This is the right side member of a glue robot's base; 300 are needed a year. Positions are inward from its outer face, up from its lower edge and forward from its rear end. Three cross members rest on it at height 81.1, ending 26.5 inward, each with two M6 screws 40 apart and a 5 mm dowel between them, 39 inward, at 110, 253 and 396 forward. A 3.4 mm tray, flush with the lower edge, takes M4 screws 41 inward at 80, 180, 280 and 380. Feet with M8 studs stand 56 inward at 35 and 425, each loaded with up to 350 N. A column bears on the outer face: M6 at heights 18 and 90, 11 and 75 forward; 6 mm dowels at heights 36 and 68, 43 forward; a 17 mm cable way at height 52, 27 forward. A console is held by M4 at the same two heights, 452 forward. A rear panel closes the end with two M4 screws, 39 inward at heights 7.4 and 77.1. The frame's earth lead is held by an M4 screw from above, 60 inward and 190 forward.

Everything here runs lengthwise, so I extrude it in 6063-T6 with a body of 26 x 108 mm, saw it to 460 mm and drill it in a jig. Two T-slots in the outer face, at heights 18 and 90, serve both column and console, and need no threads in the thin walls.

Inside, two 8 mm ledges replace brackets. The upper one, 25 mm wide, carries the cross members; the lower one, 42 mm wide, takes tray, feet and earth screw. At 8 mm thick it gives an M8 stud a full diameter of thread. A foot's 350 N acts 30 mm from the web; spread over 40 mm of length that is 350 x 30/(40 x 8²/6) = 25 MPa in the ledge. The 4 mm wall behind it, if it took the moment alone, would see 350 x 32/(40 x 4²/6) = 105 MPa; 6063-T6 yields at about 170 MPa, so it holds.

The rest is hollow with 4 mm walls, and the column's dowels enter the outer wall. A third slot runs along the top, and the upper outer edge is rounded to 4 mm.

The part in OpenSCAD (millimetres):

```openscad
// Right side, where it stands in the machine: outer face at x = 341, lower edge at z = 20, rear end at y = 210; y runs rearward.

$fn = 96;
eps = 0.01;

CORE = 3.3; // M4
RUN_OUT = 2; // core hole under a blind thread
LOCATOR_SEAT = 4.98;
DECK_T = 1.9;
TRAY_T = 3.42;
BASE_X = 341;
BASE_FRONT = -250;
BASE_REAR = 210;
BASE_Z = 20; // the base stands on rubber feet
DECK_Z = 128;
SIDE_W = 26;
SIDE_WALL = 4;
SIDE_R = 4;
LEDGE_T = 8;
SIDE_IN = BASE_X - SIDE_W;
UPPER_LEDGE_X = 290;
LOWER_LEDGE_X = 273;
SLOT_Z = [38, 110];
SLOT_X = BASE_X - SIDE_W / 2;
// for slot nuts up to M6
SLOT_MOUTH = 6.4;
SLOT_LIP = 2.5;
SLOT_W = 12;
SLOT_DEEP = 9.5;
TOP_SLOT_DEEP = 8;
CROSS_H = 25;
CROSS_Y = [-186, -43, 100];
CROSS_Z = DECK_Z - DECK_T - CROSS_H;
CROSS_SCREW_X = 302;
CROSS_SCREW_Y = 20;
TRAY_Z = BASE_Z + TRAY_T;
TRAY_SCREW_X = 300;
TRAY_SCREW_Y = [-170, -70, 30, 130];
FOOT_X = 285;
FOOT_Y = [-215, 175];
// the rear panel's screws, in the ends of the ledges
REAR_SCREW_X = 302;
REAR_SCREW_Z = [TRAY_Z + LEDGE_T / 2, CROSS_Z - LEDGE_T / 2];
FRAME_EARTH_AT = [281, 20];
COLUMN_Y = 167;
PORT_PITCH = 32;
DOWEL_SLIP = 6.03;
DOWEL_Z = [56, 88];
WAY_Y = COLUMN_Y + PORT_PITCH / 2;
WAY_Z = 72;
WAY_D = 17;

// A whole outline from one half, mirrored about zero.
function both(half) = concat(
    half,
    [for (i = [len(half) - 1 : -1 : 0]) [-half[i][0], half[i][1]]]
);

function tee(deep) = both([
    [-SLOT_MOUTH / 2, 0], [-SLOT_MOUTH / 2, SLOT_LIP],
    [-SLOT_W / 2, SLOT_LIP], [-SLOT_W / 2, deep]
]);

function ledge(x, z) = [
    [SIDE_IN, z + LEDGE_T], [x, z + LEDGE_T], [x, z], [SIDE_IN, z]
];

// A hole down from z = 0.
module drill(d, depth) {
    translate([0, 0, -depth])
        cylinder(d = d, h = depth + eps);
}

// A blind thread with its core hole.
module tap(d, core, depth) {
    drill(d, depth);
    drill(core, depth + RUN_OUT);
}

// A hole through a ledge whose top is at z.
module ledge_hole(x, y, z, d) {
    translate([x, y, z])
        drill(d, LEDGE_T + eps);
}

// The right side member across y: a T-slot on top, two outside, two ledges inside.
module side_section() {
    x0 = SIDE_IN + SIDE_WALL;
    x1 = BASE_X - SLOT_DEEP - SIDE_WALL;
    x2 = BASE_X - SIDE_WALL;
    z0 = BASE_Z + SIDE_WALL;
    z1 = SLOT_Z[0] + SLOT_W / 2 + SIDE_WALL;
    z2 = SLOT_Z[1] - SLOT_W / 2 - SIDE_WALL;
    z3 = DECK_Z - TOP_SLOT_DEEP - SIDE_WALL;

    difference() {
        polygon(concat(
            [[SIDE_IN, BASE_Z], [BASE_X, BASE_Z]],
            [for (z = SLOT_Z) for (p = tee(SLOT_DEEP)) [BASE_X - p[1], z + p[0]]],
            // rounded upper outer corner
            [for (i = [0 : 24])
                [BASE_X - SIDE_R + SIDE_R * cos(i * 90 / 24),
                 DECK_Z - SIDE_R + SIDE_R * sin(i * 90 / 24)]],
            [for (p = tee(TOP_SLOT_DEEP)) [SLOT_X - p[0], DECK_Z - p[1]]],
            [[SIDE_IN, DECK_Z]],
            ledge(UPPER_LEDGE_X, CROSS_Z - LEDGE_T),
            ledge(LOWER_LEDGE_X, TRAY_Z)
        ));
        polygon([
            [x0, z0], [x1, z0], [x1, z1], [x2, z1],
            [x2, z2], [x1, z2], [x1, z3], [x0, z3]
        ]);
    }
}

difference() {
    translate([0, BASE_REAR, 0])
        rotate([90, 0, 0])
            linear_extrude(height = BASE_REAR - BASE_FRONT)
                side_section();

    // upper ledge: locators and screws of the cross members
    for (y = CROSS_Y) {
        ledge_hole(CROSS_SCREW_X, y, CROSS_Z, LOCATOR_SEAT);
        for (s = [-1, 1])
            ledge_hole(CROSS_SCREW_X, y + s * CROSS_SCREW_Y, CROSS_Z, 6);
    }

    // lower ledge: tray screws, feet and frame earth
    for (y = TRAY_SCREW_Y)
        ledge_hole(TRAY_SCREW_X, y, TRAY_Z + LEDGE_T, 4);
    for (y = FOOT_Y)
        ledge_hole(FOOT_X, y, TRAY_Z + LEDGE_T, 8);
    ledge_hole(FRAME_EARTH_AT[0], FRAME_EARTH_AT[1], TRAY_Z + LEDGE_T, 4);

    // rear panel screws
    for (z = REAR_SCREW_Z)
        translate([REAR_SCREW_X, BASE_REAR, z])
            rotate([-90, 0, 0])
                tap(4, CORE, 10);

    // column dowels, through the outer wall
    for (z = DOWEL_Z)
        translate([BASE_X, COLUMN_Y, z])
            rotate([0, 90, 0])
                drill(DOWEL_SLIP, SIDE_WALL + eps);

    // way through both walls
    translate([BASE_X, WAY_Y, WAY_Z])
        rotate([0, 90, 0])
            drill(WAY_D, SIDE_W + eps);
}
```
